Four of these go in every model car, 240 a year: the lower, sliding half of a small coil-over shock. Take the lower eye's centre as zero and z up the shock, at ride height.

The eye turns on a 3 mm screw along y and has 6.5 mm of room there. The shock's body is a tube 12.5 mm across with its mouth at z 23. Inside is a rectangular guide, 8.1 mm in x and 6.5 mm in y, with 1.5 mm corner radii, closed at z 46.8. The spring is 15 mm outside and 13 mm inside, and its lower end rests at z 11.5.

A 2.5 mm screw crosses the guide along y at z 32, fixed in the body; it must stop the shock after 4 mm of extension. A 2 mm thick rubber goes on the slider's end and must touch the guide's end after 4.8 mm of compression.

Bottoming out loads the shock with 65 N. There is no oil, only grease, and some grit.

Without oil, the slider's fit in its guide does the damping, so I want a long, smooth sliding length. The guide part is 7.6 × 6 mm, with 0.25 mm a side, and ends at z 40. That leaves 17 mm engaged at ride height and 13 mm at full extension.

The slot for the cross screw is 3.1 mm wide. Its upper end is at z 37.25, 4 mm above the screw, so it stops the extension. The two legs beside the slot measure 2.25 × 6 mm each; bottoming out puts 65 / 27 = 2.4 MPa on them.

A flange 16.6 mm across and 3 mm thick carries the spring, and a 12.4 mm spigot centres it.

These stresses are low enough for PETG. It is filament-printed upright on the guide's end, solid and in fine layers, with a support under the flange. The eye is then reamed to 3.05 mm.

The model, in CadQuery:

```python
"""Shock slider, with the lower eye's centre at the origin and z up the shock.

SPRING_SEATS, SLIDER_TOP, SLOT_END and STROKE_SCREW_AT are measured down from the shock's upper eye, which is SHOCK_L above the lower one.
"""

import math
import cadquery as cq

PLAY = 0.3  # on each side of the screw in its slot
FIT = 0.05  # between a pin or journal and its reamed hole
PIVOT = 3  # hinge pins, and the plain shanks of hinge screws
PIVOT_BORE = PIVOT + FIT  # reamed
LEAD_IN = 0.4
SHOCK_L = 56
SHOCK_EYE_R = 4.5
SHOCK_EYE_T = 6
SHOCK_D = 16.6
SPRING_SEATS = (19, 44.5)
SLIDER_W = 7.6
SLIDER_TOP = 16
SLOT_END = 39
STROKE_SCREW = (2.5, 10)  # a set screw through the slider's slot
STROKE_SCREW_AT = 24
DROOP = 4
SPRING_OD = 15
SPRING_WIRE = 1


def lever(plane, y, r0, r1):
    """An eye at the origin and one at (0, y), joined by their tangents."""
    tilt = math.asin((r0 - r1) / y)
    c, s = math.cos(tilt), math.sin(tilt)
    return (
        cq.Workplane(plane)
        .moveTo(-r0 * c, r0 * s)
        .threePointArc((0, -r0), (r0 * c, r0 * s))
        .lineTo(r1 * c, y + r1 * s)
        .threePointArc((0, y + r1), (-r1 * c, y + r1 * s))
        .close()
    )


seat, spigot = SHOCK_L - SPRING_SEATS[1], SPRING_OD / 2 - SPRING_WIRE - 0.3

flange = (
    cq.Workplane("XY", origin=(0, 0, seat - 3))
    .circle(SHOCK_D / 2)
    .extrude(3)
    .edges("%CIRCLE")
    .chamfer(0.6)
)
spring_spigot = (
    cq.Workplane("XY", origin=(0, 0, seat))
    .circle(spigot)
    .extrude(2)
    .faces(">Z")
    .edges()
    .chamfer(1)
)
eye = lever("XZ", seat - 4.2, SHOCK_EYE_R, 4.2).extrude(SHOCK_EYE_T / 2, both=True)
bar = (
    cq.Workplane("XY", origin=(0, 0, seat - 4.2))
    .rect(SLIDER_W, SHOCK_EYE_T)
    .extrude(SHOCK_L - SLIDER_TOP - seat + 4.2)
    .edges("|Z")
    .fillet(1.3)
    .faces(">Z")
    .edges()
    .chamfer(LEAD_IN)
)

screw = STROKE_SCREW[0] / 2
slot_bottom, slot_top = SHOCK_L - SLOT_END, SHOCK_L - STROKE_SCREW_AT + screw + DROOP
slot = (
    cq.Workplane("XY", origin=(0, 0, slot_bottom))
    .rect(2 * (screw + PLAY), 2 * SHOCK_EYE_T)
    .extrude(slot_top - slot_bottom)
)
pivot = cq.Workplane("XZ").circle(PIVOT_BORE / 2).extrude(SHOCK_EYE_T, both=True)

result = flange.union(spring_spigot).union(eye).union(bar).cut(slot).cut(pivot)
```
